A machine's control gear, about 5 kg, is mounted and wired on one upright plate on the bench, then screwed to the front of two level rails, 40 mm wide, slotted for M6 nuts and 705 mm apart between centres; 200 are needed a year. From the plate's middle, seen from the front, the gear's M4 screws lie at x -136 and 276 for two device rails at heights 192.5 and -42.5, at x -140 and 280 for wiring ducts at 317.5, 67.5 and -168.5, at x -170 for an upright duct at 142.5 and 242.5, and on a 58 x 156 mm rectangle about (-290, 187.5) for a 1.6 kg servo drive, 180 mm deep. Earth terminals ground themselves through their device rail to the plate, which stands in a dry cabinet.

Earth terminals need bare metal behind their rail, so the plate is galvanised steel. Paint would insulate it, and plain steel would rust.

It is laser cut from 2 mm sheet, 800 x 729 mm, with six 6.6 mm holes for the screws into the two rails. The left and right edges are free between the rails, so both are folded back by 15 mm to stiffen them. The folds are 575 mm long, because they must fit into the 665 mm between the rails.

All the gear is screwed on from the front. A thread cut in 2 mm sheet would have fewer than three turns of M4, so the sixteen mounting holes are 5.4 mm wide and take pressed-in nuts. The drive stands out furthest, yet pulls little: with its weight 90 mm out, the upper pair of screws holds 1.6 x 9.81 x 90 / 156 = 9 N.

The model, in CadQuery:

```python
"""Electrical plate, lying on its back: the front face is z = 0 and y points up, from the plate's middle.
The heights among the sizes below count from the floor, where the plate's middle is at PANEL_Z."""

import cadquery as cq

CLEAR = {3: 3.4, 4: 4.5, 5: 5.5, 6: 6.6, 8: 9, 10: 11}
CLINCH_HOLE = {4: 5.4, 5: 6.4}
GRID = 40
BASE_Z, DECK_Z = 80, 850
ROOF_Z = DECK_Z - 25
LOW_RAIL_Z, TOP_RAIL_Z, PANEL_Z = BASE_Z + GRID / 2, ROOF_Z - GRID / 2, (BASE_Z + ROOF_Z) / 2
PANEL_LAP = 12
PANEL_FOLD = 15
FOLD_SHORT = 65  # a panel's folds end this far from its screw rows, clear of the rails
GEAR_W = 800
GEAR_T = 2
GEAR_SCREWS = (-330, 0, 330)
DIN_X = 70
DIN_ZS = (645, 410)
DIN_SCREWS = (-206, 206)
TRUNK_L = 520
SHORT_TRUNK_L = 200
TRUNK_SCREW_IN = 50
TRUNK_ZS, SHORT_TRUNK_X = (770, 520, 284), -170  # mains wires keep to the left, 24 V wires to the right
SERVO_DRIVE_AT, DRIVE_HX, DRIVE_HY = (-290, 640), 58, 156
BOTH = (-1, 1)  # left and right, or lower and upper


def corners(dx, dy, x=0, y=0):
    """The four points of a rectangular hole pattern about (x, y)."""
    return [(x + i * dx / 2, y + j * dy / 2) for i in BOTH for j in BOTH]


def pierce(part, points, d):
    """Holes along z, right through the piece."""
    return part.copyWorkplane(cq.Workplane("XY")).pushPoints(points).hole(d)


def folded(width, length, depth, t):
    """Sheet of thickness t with its outer face on z = 0 and both edges along y folded to -z; inside radius t."""
    inside = (
        cq.Workplane("XY", origin=(0, 0, -t))
        .rect(width - 2 * t, length + 2 * t)
        .extrude(-depth)
        .edges("|Y and >Z")
        .fillet(t)
    )
    return (
        cq.Workplane("XY")
        .rect(width, length)
        .extrude(-depth)
        .edges("|Y and >Z")
        .fillet(2 * t)
        .cut(inside)
    )


def panel_screws(span, rows):
    return [(x, k * span / 2) for x in rows for k in BOTH]


def panel(width, span, rows, t):
    """A sheet that laps two profiles span apart (along y), its free edges folded in between them."""
    sheet = (
        cq.Workplane("XY")
        .rect(width - 4 * t, span + 2 * PANEL_LAP)
        .extrude(-t)
        .union(folded(width, span - 2 * FOLD_SHORT, PANEL_FOLD, t))
    )
    return pierce(sheet, panel_screws(span, rows), CLEAR[6])


GEAR_PANEL = (GEAR_W, TOP_RAIL_Z - LOW_RAIL_Z, GEAR_SCREWS)
DIN_RAIL_SCREWS = [(DIN_X + x, z) for z in DIN_ZS for x in DIN_SCREWS]
TRUNKING_SCREWS = ([(DIN_X + k * (TRUNK_L / 2 - TRUNK_SCREW_IN), z) for z in TRUNK_ZS for k in BOTH]
                   + [(SHORT_TRUNK_X, DIN_ZS[0] + k * (SHORT_TRUNK_L / 2 - TRUNK_SCREW_IN)) for k in BOTH])
SERVO_DRIVE_SCREWS = corners(DRIVE_HX, DRIVE_HY, *SERVO_DRIVE_AT)
GEAR_NUTS = DIN_RAIL_SCREWS + TRUNKING_SCREWS + SERVO_DRIVE_SCREWS

plate = panel(*GEAR_PANEL, t=GEAR_T)
plate = pierce(plate, [(x, z - PANEL_Z) for x, z in GEAR_NUTS], CLINCH_HOLE[4])

result = plate
```
